Three of these rods join the servos of an unmanned helicopter to the swashplate. Each sits between two bought rod ends, and the balls of the two ends must stand 129.5 mm apart, with a little adjustment when the swashplate is levelled.

Counting from each ball's centre, the rod end's shank finishes at 18 mm and its M4 thread reaches in to 8 mm. Each end is secured by a lock nut 2 mm thick.

A stalled servo gives 8 N m on a 26 mm arm. The arm swings up to 45° either way from square to the rod, and at the top of its swing, with the rod leaning a little, the lever is only 17.3 mm. So the rod must carry 460 N, pushing as well as pulling. It swings slightly with the controls and lives in the open air near a hot engine. Annual need: 90.

Pushing is the worse case, because a slender rod buckles long before it tears. If I take the rod as M4 thread core, 3.1 mm across, over the full 129.5 mm between the balls, it buckles at about 500 N. The servo can give 460 N, which leaves little in hand, but only the short ends are cut down to that core. At its full 4 mm the rod buckles at about 1400 N, three times the load. So a plain 4 mm rod is enough, and there is no reason to turn a thicker one down at its ends.

That makes it the simplest of pieces: 304 stainless rod, cut to length and threaded M4 at both ends, then blackened. Stainless needs no plating that would spoil the thread's fit.

The length is 111.5 mm. Each end then sits 9 mm deep in a 10 mm thread, more than two diameters, with a last millimetre left for shortening the link. The ends have a 0.4 mm chamfer to start the thread.

The model, in build123d:

```python
"""Servo rod. Threaded M4 at both ends; length is the link's, from ball to ball."""

import math
from build123d import *

SWASH_Z = 972
SWASH_DROP = 4.5
SERVO_Z = 838
WAY = {"x": Vector(1, 0, 0), "y": Vector(0, 1, 0), "z": Vector(0, 0, 1)}
X, Y, Z = WAY.values()
CENTRE = [(0, 0)]


def point(axis, level, u, v):
    return Vector({"x": (level, u, v), "y": (u, level, v), "z": (u, v, level)}[axis])


def spin(section, axis="z", centres=CENTRE, mode=Mode.ADD):
    """Revolves a section of (radius, level) about the axis through each centre."""
    across = Y if axis == "x" else X
    tools = [Solid.revolve(Face(Wire.make_polygon([o + across * r + WAY[axis] * h for r, h in section])), 360, Axis(o, WAY[axis])) for o in (point(axis, 0, *c) for c in centres)]
    add(tools, mode=mode)


def turn(outside, inside=(), axis="z", centre=(0, 0), lead=0.5, sharp=()):
    """A turned body from steps (diameter, from, to[, diameter there]) in rising order; each outer corner gets a lead-in chamfer, but not at the levels in sharp."""
    walk = lambda steps: [p for s in steps for p in ((s[0] / 2, s[1]), (s[-1 if len(s) > 3 else 0] / 2, s[2]))]
    rim = walk(outside) + walk(inside or [(0, outside[0][1], outside[-1][2])])[::-1]
    rim = [Vector(*p) for p, q in zip(rim, rim[1:] + rim[:1]) if math.dist(p, q) > 1e-6]
    section = []
    for a, b, c in zip(rim[-1:] + rim[:-1], rim, rim[1:] + rim[:1]):
        size = min(lead, 0.3 * (a - b).length, 0.3 * (c - b).length)
        square = (b - a).normalized().cross((c - b).normalized()).Z > 0.99 and b.X > 0 and size > 0.15 and b.Y not in sharp
        section += [b + (a - b).normalized() * size, b + (c - b).normalized() * size] if square else [b]
    spin([(p.X, p.Y) for p in section], axis, [centre])


length = SWASH_Z - SWASH_DROP - SERVO_Z

with BuildPart() as part:
    turn([(4, 9, length - 9)], lead=0.4)

result = part.part
```
